Forty-two magnet tiles, each 13 mm long and 1.47 mm thick, must be carried at an outer diameter of 54 mm inside a motor's stator, and their flux needs a path from pole to pole. Measured from the front end of the magnets, an aluminium hub with a spigot of 48.94 mm enters from 15.5 to 18.5 mm, where its shoulder of 51.4 mm lies. A standing cap of 48.5 mm diameter sits inside, between 13.4 and 14.9 mm, and guides the rotor in during assembly. Peak torque is 2.1 N m at up to 1,800 rpm; 1,500 motors a year.

Flux needs iron, so this is a steel tube; mild S235 carries it well and turns easily from tube stock. It is blackened against rust.

The bore is 49 mm throughout, which gives the hub a 0.03 mm glue line and clears the cap by 0.25 mm. Under the magnets the outside is 51 mm, so the wall is 1 mm. Each pole is about 3.9 mm wide, and half its flux turns each way: at roughly 0.8 T in the gap, 0.8 × 1.95/1 = 1.6 T, which the steel still takes.

Behind the magnets the outside steps up by 0.2 mm to 51.4 mm. The tiles are pushed against this step while the adhesive sets, so all 42 end in one plane.

The bond to the hub is 2.4 mm long between the chamfers. Peak torque loads it with 0.23 MPa. A chamfer inside the front end helps the tube over the cap.

CAD program (CadQuery, mm):

```python
"""Rotor yoke."""

import cadquery as cq

LEAD_IN = 0.3
MAGNET_L = 13
YOKE_BORE_R, YOKE_R, YOKE_STEP, YOKE_L = 24.5, 25.5, 0.2, 18.5
HUB_R = YOKE_R + YOKE_STEP
YOKE_OUTSIDE = [(YOKE_R, 0), (YOKE_R, MAGNET_L), (HUB_R, MAGNET_L), (HUB_R, YOKE_L)]
YOKE_INSIDE = [(YOKE_BORE_R, YOKE_L), (YOKE_BORE_R, 0)]

INNER = cq.selectors.RadiusNthSelector(0)
OUTER = cq.selectors.RadiusNthSelector(-1)

yoke = (
    cq.Workplane("XZ")
    .polyline(YOKE_OUTSIDE + YOKE_INSIDE)
    .close()
    .revolve(360, (0, 0), (0, 1))
)
yoke = yoke.faces("<Z").edges(OUTER).chamfer(0.2)
yoke = yoke.faces(">Z").edges(OUTER).chamfer(0.2)
yoke = yoke.faces(">Z").edges(INNER).chamfer(LEAD_IN)
yoke = yoke.faces("<Z").edges(INNER).chamfer(0.4)

result = yoke
```
